This housing holds a right-angle reducer and hangs under a deck inside a machine base. Depths are below the deck's joint face, radii from the vertical output axis.

- Deck: register 580 mm, 12 deep; eight M16 and one 16 mm dowel on a 640 circle.
- Output shaft: two taper roller bearings 120 x 180 x 38, backs of the cups at depths 150 and 227.
- Crown wheel: radius 253, depth 65 to 125 at the teeth, which begin at radius 188. Inside them the wheel and its screw heads end at depth 111.
- Two opposed pinion cartridges, 140 in diameter, axis at depth 150. Flanges seat at radius 385 with six M10 on 165; noses end at radius 263. Each carries an O-ring at radius 370.
- Bottom cover: seat at depth 298, spigot 186, six M8 on 210. The pump's oil comes in through it, rises through both output bearings and runs back into the sump.

Oil stands at depth 180. Provide filler, drain, suction and level sensor. At peak each mesh pushes with 19 kN and the output torque is 8,400 N m. It is lifted in from below, with 450 mm of radius free. Three a year.

Bearings on two crossing axes must stay in line under 19 kN per mesh, and the same part has to hold oil. A sand casting in iron gives a stiff, closed tub without weld distortion, and at three a year it needs only a pattern and one core. The tub is 584 mm across with a 20 mm wall, which leaves 16 mm round the crown wheel. The output bearings sit in a central well whose rim stands 59 mm above the oil, so the sump cannot drain through the bottom opening. A shoulder between the cups sets them 77 mm apart. Each cartridge has a boss of 194 mm. Only its outer 98 mm is ground to size; behind that the bore is cored 3 mm clear. The 30 mm flange takes the torque at 8,400 / (8 x 0.32) = 3.3 kN per screw. Pads underneath carry the drain, sensor and suction threads, and a boss under the flange takes the filler.

The part in build123d (millimetres):

```python
"""Gear housing, drawn as it hangs. The deck's joint face is at z = 450, so a depth in the brief is 450 - z; the pinions' axis lies along x."""

import math
from collections import namedtuple
from functools import cache
from build123d import *

DRIVE_Z = 300  # motor and pinion axis
SIDES = (-1, 1)
UP = (0, 0, 1)
ON_BASE = (Align.CENTER, Align.CENTER, Align.MIN)
DECK_Z = 450
Taper = namedtuple("Taper", "bore outside width cup cone")
GEAR_BEARING = Taper(120, 180, 38, 29, 38)
P7 = 0.08  # a bearing cup's seat is this much under the cup's outside, so that the cup is pressed in
GEAR_CUP_Z = (223, 300)
TUB_R, TUB_WALL, TUB_Z, TUB_FLANGE_R, TUB_FLANGE_T, TUB_BOLT_D = 292, 20, 190, 345, 30, 640
TUB_SPIGOT_D, WELL_R, WELL_Z = 580, 120, (152, 329)
CARTRIDGE_D = 140
CARTRIDGE_X = 385
CARTRIDGE_SEAT_L = 98
CARTRIDGE_FLANGE_D = 190
CARTRIDGE_BOLT_D = 165
CAP_SPIGOT_D = 186
COARSE = {3: 0.5, 4: 0.7, 5: 0.8, 6: 1, 8: 1.25, 10: 1.5, 12: 1.75, 16: 2, 20: 2.5, 24: 3, 30: 3.5}
TAP_DRILL = {8: 6.8, 12: 10.2}
Bore = namedtuple("Bore", "at along d depth tap tap_depth pitch ream sink", defaults=(0, 0, 0, 0, 0))


def polar(r, degrees):
    return r * math.cos(math.radians(degrees)), r * math.sin(math.radians(degrees))


def circle_of(d, count, start=0):
    return [polar(d / 2, start + 360 * k / count) for k in range(count)]


def level(points, z):
    return [(x, y, z) for x, y in points]


def drilled(places, along, d, depth, sink=0):
    return [Bore(at, along, d, depth, sink=sink) for at in places]


def reamed(places, along, d, depth, tight=False):
    """A tight hole is reamed 0.03 under, so that its dowel is pressed in."""
    return [Bore(at, along, d - 0.25, depth + 1, ream=d - 0.03 if tight else d) for at in places]


def tapped(places, along, size, length, pitch=None, depth=None):
    """Drilled three pitches past the thread, or on to depth as a passage. A hole that goes through is given a length beyond the far face."""
    core = size - pitch if pitch else TAP_DRILL.get(size, size - COARSE[size])
    pitch = pitch or COARSE[size]
    return [Bore(at, along, core, depth or length + math.ceil(3 * pitch), size, length, pitch) for at in places]


def seat(hole):
    """Where a screw's head bears at the mouth of this hole."""
    return Plane(origin=hole.at, z_dir=-Vector(hole.along)).location


def outline(corners, plane=Plane.XY):
    """A sketch through corners (u, v) or (u, v, radius)."""
    with BuildSketch(plane) as sketch:
        Polygon(*[c[:2] for c in corners], align=None)
        for u, v, *radius in corners:
            if radius:
                fillet(sketch.vertices().sort_by_distance((u, v, 0))[0], radius[0])
    return sketch.sketch


def half(points):
    return outline(points, Plane.XZ)


@cache
def hole_shape(d, depth, tap, tap_depth, pitch, ream, sink):
    r, wide = d / 2, (ream or tap or d) / 2
    mouth = [(sink / 2, 0), (wide, wide - sink / 2)] if sink else [(wide, 0)]
    step = [(wide, -(tap_depth or depth - 0.5)), (r, -(tap_depth or depth - 0.5))] if wide > r else []
    return Solid.revolve(half([(0, 0), *mouth, *step, (r, -depth), (0, -depth - 0.6 * r)]).face(), 360, Axis.Z)


def drill(*groups):
    add([seat(hole) * hole_shape(*hole[2:]) for group in groups for hole in group], mode=Mode.SUBTRACT)


TUB_DOWEL = polar(TUB_BOLT_D / 2, 90)
TUB_FLANGE_Z, TUB_PAD_Z, FILL_Y, FILL_Z = DECK_Z - TUB_FLANGE_T, TUB_Z - 6, -TUB_R - 8, 385
TUB_BOSS_R, TUB_PAD_R = CARTRIDGE_FLANGE_D / 2 + 2, 24
TUB_PADS = [polar(200, a) for a in (270, 90, 120)]  # drain, sensor and suction
CAP_SCREWS = circle_of(210, 6)
TUB_HOLES = {"flange": drilled(level(circle_of(TUB_BOLT_D, 8, 22.5), TUB_FLANGE_Z), UP, 17.5, TUB_FLANGE_T + 1),
             "cartridge": [h for s in SIDES for h in tapped([(s * CARTRIDGE_X, y, DRIVE_Z + z) for y, z in circle_of(CARTRIDGE_BOLT_D, 6)], (-s, 0, 0), 10, 22)],
             "cap": tapped(level(CAP_SCREWS, WELL_Z[0]), UP, 8, 16),
             "oil": tapped(level(TUB_PADS[:2], TUB_PAD_Z), UP, 20, TUB_WALL + 11, pitch=1.5),
             "suction": tapped(level(TUB_PADS[2:], TUB_PAD_Z), UP, 24, TUB_WALL + 11, pitch=1.5),
             "dowel": reamed(level([TUB_DOWEL], TUB_FLANGE_Z), UP, 16, TUB_FLANGE_T + 2),
             "fill": tapped([(0, FILL_Y, FILL_Z)], (0, 1, 0), 16, 34, pitch=1.5)}


def gear_housing_skin(stock=0):
    with BuildPart() as skin:
        spigot = TUB_SPIGOT_D / 2 - 0.04 + stock
        revolve(half([(0, WELL_Z[0] - stock), (WELL_R, WELL_Z[0] - stock), (WELL_R + 2, TUB_Z, 10), (TUB_R - 5, TUB_Z, 25), (TUB_R, TUB_FLANGE_Z, 8), (TUB_FLANGE_R, TUB_FLANGE_Z), (TUB_FLANGE_R - 1, DECK_Z + stock),
                      (spigot, DECK_Z + stock), (spigot, DECK_Z + 8 - stock), (spigot - stock - 2, DECK_Z + 10), (0, DECK_Z + 10)]), Axis.Z)
        with Locations(Location((0, 0, DRIVE_Z), (0, 90, 0))):
            Cylinder(TUB_BOSS_R, 2 * (CARTRIDGE_X + stock))
        with Locations(*level(TUB_PADS, TUB_PAD_Z - stock)):
            Cone(TUB_PAD_R, TUB_PAD_R + 2, 12 + stock, align=ON_BASE)
        extrude(outline([(-22, FILL_Z - 22, 15), (22, FILL_Z - 22, 15), (24, TUB_FLANGE_Z + 5), (-24, TUB_FLANGE_Z + 5)], Plane.XZ), amount=-FILL_Y)
    return skin.part


def gear_housing_room(stock=0):
    cup, mouth, inner = (GEAR_BEARING.outside - P7) / 2 - stock, CAP_SPIGOT_D / 2 - stock, TUB_R - TUB_WALL
    with BuildPart() as room:
        revolve(half([(0, WELL_Z[0] - 20), (mouth + stock + 1, WELL_Z[0] - 20), (mouth + stock + 1, WELL_Z[0]), (mouth, WELL_Z[0] + 2 + 2 * stock), (mouth, GEAR_NUT_Z - stock), (cup, GEAR_NUT_Z - stock),
                      (cup, GEAR_CUP_Z[0] - stock), (82, GEAR_CUP_Z[0] - stock), (82, GEAR_CUP_Z[1] + stock), (cup, GEAR_CUP_Z[1] + stock),
                      (cup, WELL_Z[1] - 2 - stock), (cup + stock + 2, WELL_Z[1]), (WELL_R - 8, WELL_Z[1], 5), (WELL_R - 5, TUB_Z + TUB_WALL, 12), (inner - 5, TUB_Z + TUB_WALL, 12), (inner, DECK_Z + 30), (0, DECK_Z + 30)]), Axis.Z)
        for s in SIDES:
            with Locations(Plane.YZ.offset(s * 330)):
                with Locations((0, DRIVE_Z)):
                    Cylinder(CARTRIDGE_D / 2 - stock, 180)
            with Locations(Plane(origin=(s * (CARTRIDGE_X - 5), 0, DRIVE_Z), z_dir=(s, 0, 0))):
                Cone(CARTRIDGE_D / 2, CARTRIDGE_D / 2 + 4, 12, align=ON_BASE)  # lead-in for the O-ring
            with Locations(Plane(origin=(s * (CARTRIDGE_X - CARTRIDGE_SEAT_L), 0, DRIVE_Z), z_dir=(-s, 0, 0))):
                Cylinder(CARTRIDGE_D / 2 + 3, 45, align=ON_BASE)  # cored clear behind the seat
    return room.part


@cache
def make_gear_housing():
    with BuildPart() as housing:
        add(gear_housing_skin())
        add(gear_housing_room(), mode=Mode.SUBTRACT)
        drill(*TUB_HOLES.values())
    return housing.part


GEAR_NUT_Z = GEAR_CUP_Z[0] - GEAR_BEARING.width

result = make_gear_housing()
```
